A pool-floor vacuum robot draws water in under a flat plate. Along each side of that plate a flexible strip has to close the gap to the floor.
- It lies against an upright steel wall, 214 mm long, whose flat face runs from 13.5 to 34 mm above the floor.
- Three M4 screws hold it, 24 mm above the floor, one in the middle and one 92 mm to each side.
- A steel clamp bar, 1.5 mm thick, presses on it from 16 to 32 mm above the floor.
- The moving track is 9.5 mm from the wall; clamp bar and screw heads take 4.3 mm of that.
- Its lower edge runs 2 mm above the floor, and must give way to grit and tile joints.
- It wears, and must be reset or changed on site without taking the screws out.
- Chlorinated water and sun.
- 300 a year.

The strip must bend, wear slowly and stand chlorine, so it is EPDM sheet, 3 mm thick, which leaves about 2 mm to the track beyond the screw heads. A flat outline needs no mould; it is cut by laser.

It is 212 mm long, just inside the wall's 214, and 30 mm high, from 2 to 32 mm above the floor. The clamp bar ends at 16 mm, so a free lip of 14 mm can flex outward; inward, the wall backs it down to 13.5 mm and leaves 11.5 mm free.

The three screw holes are slots, 5 mm wide and open at the top. With the screws slack, the strip slides down as its edge wears, or pulls out below, and a new one pushes up in its place. Under each slot 19.5 mm of rubber remains, so the strip stays in one piece. The corners are rounded to 3 mm.

CAD program (build123d, mm):

```python
"""Suction strip. Its slots are open at the top: with the screws slack it is set down as it wears, or pulled out.
Origin on the middle screw's axis, 24 above the floor; x runs along the strip and y points up."""

from build123d import *

CLEAR = {3: 3.4, 4: 4.5, 5: 5.5, 6: 6.6, 10: 10.2}  # clearance holes
SUCTION_Y = (-72, 148)
STRIP_T = 3
STRIP_Z = (2, 32)
STRIP_SCREW_Z = 24
STRIP_SCREW_Y = (-54, 38, 130)


def strip_sketch(low):
    with BuildSketch() as strip:
        with Locations((0, (low + STRIP_Z[1]) / 2 - STRIP_SCREW_Z)):
            RectangleRounded(SUCTION_Y[1] - SUCTION_Y[0] - 8, STRIP_Z[1] - low, 3)
        with Locations(*[(y - STRIP_SCREW_Y[1], 0) for y in STRIP_SCREW_Y]):
            Circle(CLEAR[4] / 2 + 0.25, mode=Mode.SUBTRACT)
    return strip.sketch


shape = strip_sketch(STRIP_Z[0])
with BuildPart() as strip:
    with BuildSketch():
        add(shape)
        with Locations(*[(y - STRIP_SCREW_Y[1], 0) for y in STRIP_SCREW_Y]):
            Rectangle(CLEAR[4] + 0.5, STRIP_Z[1], align=(Align.CENTER, Align.MIN), mode=Mode.SUBTRACT)
    extrude(amount=STRIP_T)

result = strip.part
```
